A robot arm's turret turns on this ring, which a 7 mm wide HTD 5M belt drives from a 16-tooth pinion with up to 10 N m at the ring. Measured from its underside, the turret's drum, 136 mm across, sits at 11 mm and is held from below by four M4 screws at 52.5 mm radius, at ±40 and ±140 degrees. Fixed rollers run at 58 to 62 mm radius on a loose steel race 0.8 mm thick, 57.5 to 63 mm in radius, flush with the underside. A hollow hub of 39.9 mm diameter and 22.6 mm bore enters 4.1 mm from below, pulls down with 300 N through four M3 screws at 16 mm radius, and must fit in one position only. Seven leads come up its bore and leave outward at 25 degrees, to 58 mm radius. The ring may not stand out beyond the drum; ten are needed a year.

The reduction should be as large as the drum's outline allows. 86 teeth give a tip diameter of 135.7 mm, just inside 136, and 86 / 16 = 5.4:1. At 10 N m the belt pulls 10 / 0.0684 = 146 N.

I print the ring in PETG, running face down, so the teeth stand upright. They are 7.5 mm high for the 7 mm belt. A 3.5 mm rim below closes the grooves, and the drum closes them above, so the belt needs no flange.

The race lies in a groove 0.8 mm deep with 0.2 mm of play at each edge. Two keys, 14 and 6 mm wide, let the hub in one way round only. The wide key is also the floor of the leads' trench, 14 mm wide. The M4 heads sit 4.4 mm up in counterbores, clear of the rollers. A low rim on top, 128 mm across and 1.2 high, centres the drum.

The model, in build123d:

```python
"""Base ring. Its underside lies at z = 32."""

import math
from build123d import *

LEAD_IN = 0.5
CLEAR = {2: 2.4, 3: 3.6, 4: 4.5, 5: 5.5}
POCKET = {2: 4.4, 3: 6.2, 4: 7.8, 5: 10.4}  # counterbores
INSERT_L = {2: 4, 3: 4, 4: 6, 5: 7}  # heat-set; the hole is 1 over the thread
B6808 = (40, 52, 7)
PITCH = 5
PITCH_DEPTH = 0.57
GROOVE_R, GROOVE_H, GROOVE_FLANK = 1.6, 2.2, 6
DRUM_R = 68
HUB_R = 25
HUB_BORE = 22.6
HUB_TOP = 36.1
HUB_SCREW_R = 16
HUB_SLIP = 0.1
HUB_KEY_W = 6
RACE_R, RACE_T, RACE_PLAY = (57.5, 63), 0.8, 0.2
RING_TEETH = 86
RING_Z, RING_TEETH_Z, DRUM_Z = 32, 35.5, 43
RING_PILOT, RING_POCKET = (60, 1.2), (25, 45, 37)
TRENCH_ANGLE, TRENCH_W, TRENCH_END, TRENCH_Z = 25, 14, 58, 34.3
FOOT_R = 52.5
FOOT_ANGLES = (40, 140, 220, 320)
FOOT_SEAT = 36.4
TURRET_WALL = 4
ADD, CUT = Mode.ADD, Mode.SUBTRACT
ON_AXIS = [(0, 0)]


def polar(r, angle, centre=(0, 0)):
    return centre[0] + r * math.cos(math.radians(angle)), centre[1] + r * math.sin(math.radians(angle))


def both(half, middle=0):
    return middle - half, middle + half


def place(axis, along, at=(0, 0), way=1, turn=0):
    """A frame on a line parallel to an axis, with its z along that axis (way 1) or against it (-1)."""
    a, b = at
    frames = {"x": ((along, a, b), (0, 1, 0), (way, 0, 0)), "y": ((a, along, b), (1, 0, 0), (0, way, 0)), "z": ((a, b, along), (1, 0, 0), (0, 0, way))}
    return Plane(*frames[axis]).location * Rot(0, 0, turn)


def block(x, y, z, mode=ADD):
    with Locations((sum(x) / 2, sum(y) / 2, sum(z) / 2)):
        Box(abs(x[1] - x[0]), abs(y[1] - y[0]), abs(z[1] - z[0]), mode=mode)


def layer(sketch, z, mode=ADD):
    """A plan sketch, extruded over a span of z."""
    extrude(Plane.XY.offset(z[0]) * sketch, amount=abs(z[1] - z[0]), dir=(0, 0, z[1] - z[0]), mode=mode)


def revolved(profile):
    """A solid round z from (diameter, z) corners."""
    with BuildPart() as solid:
        with BuildSketch(Plane.XZ):
            Polygon(*[(d / 2, z) for d, z in profile], align=None)
        revolve(axis=Axis.Z)
    return solid.part


def round_feature(axis, profile, spots, mode):
    solid = revolved([(0, profile[0][1]), *profile, (0, profile[-1][1])])
    with Locations(*[place(axis, 0, spot) for spot in spots]):
        add(solid, mode=mode)


def toward(span, amount):
    return math.copysign(amount, span[1] - span[0])


def boss(axis, d, span, spots=ON_AXIS):
    round_feature(axis, [(d, span[0]), (d, span[1])], spots, ADD)


def bore(axis, d, span, spots=ON_AXIS):
    round_feature(axis, [(d, span[0]), (d, span[1])], spots, CUT)


def stub(axis, d, span, spots=ON_AXIS, lead=LEAD_IN):
    """A journal or pilot, from its root to its chamfered tip."""
    round_feature(axis, [(d, span[0]), (d, span[1] - toward(span, lead)), (d - 2 * lead, span[1])], spots, ADD)


def seat(axis, d, span, spots=ON_AXIS, lead=LEAD_IN):
    """A fitting bore, from its chamfered mouth to its floor."""
    round_feature(axis, [(d + 2 * lead, span[0]), (d, span[0] + toward(span, lead)), (d, span[1])], spots, CUT)


def counterbore(axis, size, span, head, spots):
    """A screw's hole through a span, with a pocket from its start to the head's seat."""
    round_feature(axis, [(POCKET[size], span[0]), (POCKET[size], head), (CLEAR[size], head), (CLEAR[size], span[1])], spots, CUT)


def insert_hole(axis, size, mouth, way, spots, spare=1.5):
    bore(axis, size + 1, (mouth, mouth + way * (INSERT_L[size] + spare)), spots)


def hull(start, r0, end, r1):
    """Two circles and their common tangents."""
    heading = math.degrees(math.atan2(end[1] - start[1], end[0] - start[0]))
    spread = math.degrees(math.acos((r0 - r1) / math.dist(start, end)))
    left, right = heading + spread, heading - spread
    with BuildSketch() as outline:
        with BuildLine():
            ThreePointArc(polar(r0, left, start), polar(-r0, heading, start), polar(r0, right, start))
            Line(polar(r0, right, start), polar(r1, right, end))
            ThreePointArc(polar(r1, right, end), polar(r1, heading, end), polar(r1, left, end))
            Line(polar(r1, left, end), polar(r0, left, start))
        make_face()
    return outline.sketch


def sector(r, start, end, centre=(0, 0)):
    with BuildSketch() as fan:
        with BuildLine():
            Polyline(polar(r, end, centre), centre, polar(r, start, centre))
            ThreePointArc(polar(r, start, centre), polar(r, (start + end) / 2, centre), polar(r, end, centre))
        make_face()
    return fan.sketch


def pitch_r(teeth):
    return teeth * PITCH / (2 * math.pi)


def tip_r(teeth):
    return pitch_r(teeth) - PITCH_DEPTH


def pulley_outline(teeth, inset=0):
    """HTD 5M grooves, one of them on x: a round floor, and flanks that open."""
    floor = tip_r(teeth) - GROOVE_H + GROOVE_R
    groove = hull((floor, 0), GROOVE_R + inset, (floor + GROOVE_H, 0), GROOVE_R + inset + GROOVE_H * math.sin(math.radians(GROOVE_FLANK)))
    with BuildSketch() as rim:
        Circle(tip_r(teeth) - inset)
        with PolarLocations(0, teeth):
            add(groove, mode=CUT)
    return rim.sketch


HUB_SCREWS = [polar(HUB_SCREW_R, TRENCH_ANGLE + 45 + 90 * k) for k in range(4)]
FOOT_SCREWS = [polar(FOOT_R, a) for a in FOOT_ANGLES]


def hub_keys(play=0):
    """Two unlike keys across the hub's top, one of them the floor of the leads' trench."""
    with BuildPart() as keys:
        with Locations(Rot(0, 0, TRENCH_ANGLE)):
            block((0, HUB_R), both(TRENCH_W / 2 + play), (RING_Z - play, HUB_TOP))
            block((-HUB_R, 0), both(HUB_KEY_W / 2 + play), (RING_Z - play, HUB_TOP))
    return keys.part


def tube(inside, outside, z):
    return revolved([(inside, z[0]), (outside, z[0]), (outside, z[1]), (inside, z[1])])


inner, outer, floor = RING_POCKET
with BuildPart() as ring:
    boss("z", 2 * DRUM_R, (RING_Z, RING_TEETH_Z))
    layer(pulley_outline(RING_TEETH), (RING_TEETH_Z, DRUM_Z))
    stub("z", 2 * (DRUM_R - TURRET_WALL), (DRUM_Z, DRUM_Z + RING_PILOT[1]))
    bore("z", 2 * RING_PILOT[0], (DRUM_Z, DRUM_Z + RING_PILOT[1]))
    with BuildSketch(Plane.XY.offset(floor)):
        for start in range(TRENCH_ANGLE + 30, TRENCH_ANGLE + 330, 60):
            add(sector(outer, start + 4, start + 56))
        Circle(inner, mode=CUT)
    extrude(amount=DRUM_Z - floor, mode=CUT)
    seat("z", B6808[0] + HUB_SLIP, (RING_Z, HUB_TOP))
    add(hub_keys())
    with BuildSketch(Plane.XY.offset(TRENCH_Z)):
        Rectangle(TRENCH_END, TRENCH_W, rotation=TRENCH_ANGLE, align=(Align.MIN, Align.CENTER))
    extrude(amount=DRUM_Z - TRENCH_Z, mode=CUT)
    bore("z", HUB_BORE, (RING_Z, DRUM_Z))
    insert_hole("z", 3, HUB_TOP, 1, HUB_SCREWS)
    counterbore("z", 4, (RING_Z, DRUM_Z), FOOT_SEAT, FOOT_SCREWS)
    add(tube(2 * (RACE_R[0] - RACE_PLAY), 2 * (RACE_R[1] + RACE_PLAY), (RING_Z, RING_Z + RACE_T)), mode=CUT)

result = ring.part
```
